This sheet covers the rear corner of the left half of a substation's concrete roof, which falls 3 % from ridge to eave, and keeps rain off the slab's 90 mm deep edge along the eave and the rear gable. Seen from above with the rear gable away from you, the eave is on the left; from the slab's corner there, the ridge line lies 3119 mm up the slope, with a cap over the last 150 mm, and the next roof sheet begins 1159 mm toward the front. The slab, whose top edges are chamfered 3 mm, bears the snow under a 1.5 mm rubber membrane; the sheet lies on this outdoors at -45 to +40 °C, bedded in elastic adhesive that holds it against the wind, is carried by its rims on site, and is needed 60 times a year.

The slab carries the load, so the sheet only has to shed water, and 0.8 mm galvanised steel is enough. At 60 a year it is cut by laser and folded, which needs no tool of its own, then powder-coated.

- The flat is 3116 x 1156 mm. It leaves a 4 mm joint to the next sheet; over 85 K the width changes by 1156 x 12e-6 x 85 = 1.2 mm.
- Eave and verge are folded down 92 mm. Membrane, sheet and slab add up to 92.3 mm, so the folds cover the concrete edge to within 0.3 mm of its underside.
- The inside bend radius is 3.2 mm, four times the thickness. That spares the zinc, and the bend passes over the slab's chamfer.
- Where the two folds meet, a 4.4 mm square is cut out. Each bend takes up 4 mm, so they do not run into each other. But the notch leaves the slab's corner bare by 3.6 mm on each side, and the joint to the next sheet bares 4 mm of the eave's edge, where rain would reach the concrete. So both gaps are filled flush with the elastic adhesive, over their whole length, once the sheets are laid. The slab's concrete, at 10e-6 per K, widens nearly as much as the sheet, so the joint's filling has little of the 1.2 mm to follow. The model below is the sheet alone; its adhesive bed and this filling are added on the roof.
- All cut edges are broken by 0.25 mm on both sides, because bare hands hold them.

The part in OpenSCAD (millimetres):

```openscad
// Left rear verge sheet.

$fn = 96;

EDGE_BREAK = 0.25;  // on the cut edges that a hand meets
WIDTH = 6000;
LENGTH = 6500;
ROOF_T = 90;
EAVE = 120;
VERGE = 170;
ROOF_W = WIDTH / 2 + EAVE;
ROOF_L = LENGTH + 2 * VERGE;
ROOFING_T = 0.8;
ROOFING_W = 970;
ROOFING_SEAM = 4;  // joint to the next sheet, filled with elastic adhesive on the roof
ROOFING_COUNT = 5;
FRONT_VERGE_W = 830;
FASCIA_H = ROOF_T + 2;
REAR_VERGE_W = ROOF_L - FRONT_VERGE_W - ROOFING_COUNT * ROOFING_W;
ROOFING_BEND = 4;  // inside radius in thicknesses, which spares the zinc

length = ROOF_W - ROOFING_SEAM;
width = REAR_VERGE_W - ROOFING_SEAM;
t = ROOFING_T;
bend = (ROOFING_BEND + 1) * t;  // outside radius
relief = bend + t / 2;          // corner notch between the flanges, filled like the joint
eps = 0.01;


// The region inside the bend, at depth d below the outer skin.
module bay(low, reach, top, d) {
    r = bend - d;
    polygon([
        [low, top],
        [low, bend - r],
        for (i = [0 : $fn / 4])
            let (a = 270 + 360 * i / $fn)
                [reach - bend + r * cos(a), bend + r * sin(a)],
        [reach - d, top]
    ]);
}


// Extrudes an upright section along Y, from y on.
module along_y(y, run) {
    translate([0, y + run, 0])
        rotate([90, 0, 0])
            linear_extrude(run)
                children();
}


// A sheet on z = 0 with a flange bent up at +X and all its cut edges broken.
module flanged_sheet(size, run, depth) {
    c = EDGE_BREAK;
    reach = size / 2;
    low = -reach;

    difference() {
        // outer skin
        hull() {
            along_y(c - run / 2, run - 2 * c)
                bay(low + c, reach, depth - c, 0);
            along_y(-run / 2, run)
                bay(low, reach, depth, c);
        }

        // inner skin, with the edge breaks at the sheet's rim and the flange's top
        along_y(-run / 2 - eps, run + 2 * eps)
            union() {
                bay(low - eps, reach, depth + eps, t);
                polygon([
                    [low - eps, t - c - eps],
                    [low + c + eps, t + eps],
                    [low - eps, t + eps]
                ]);
                polygon([
                    [reach - t - eps, depth - c - eps],
                    [reach - t + c + eps, depth + eps],
                    [reach - t - eps, depth + eps]
                ]);
            }

        // inner edge breaks at both ends of the bend
        for (k = [0, 1])
            mirror([0, k, 0])
                hull() {
                    along_y(run / 2 - c - eps, eps)
                        bay(low - eps, reach, depth + eps, t + eps);
                    along_y(run / 2 + eps, eps)
                        bay(low - eps, reach, depth + eps, t - c - eps);
                }
    }
}


// The roof sheet lies face down with its middle at the origin, the eave's fascia at +X and the verge at +Y.
union() {
    translate([0, -relief / 2, 0])
        flanged_sheet(length, width - relief, FASCIA_H);
    rotate([0, 0, 90])
        translate([0, relief / 2, 0])
            flanged_sheet(width, length - relief, FASCIA_H);
}
```
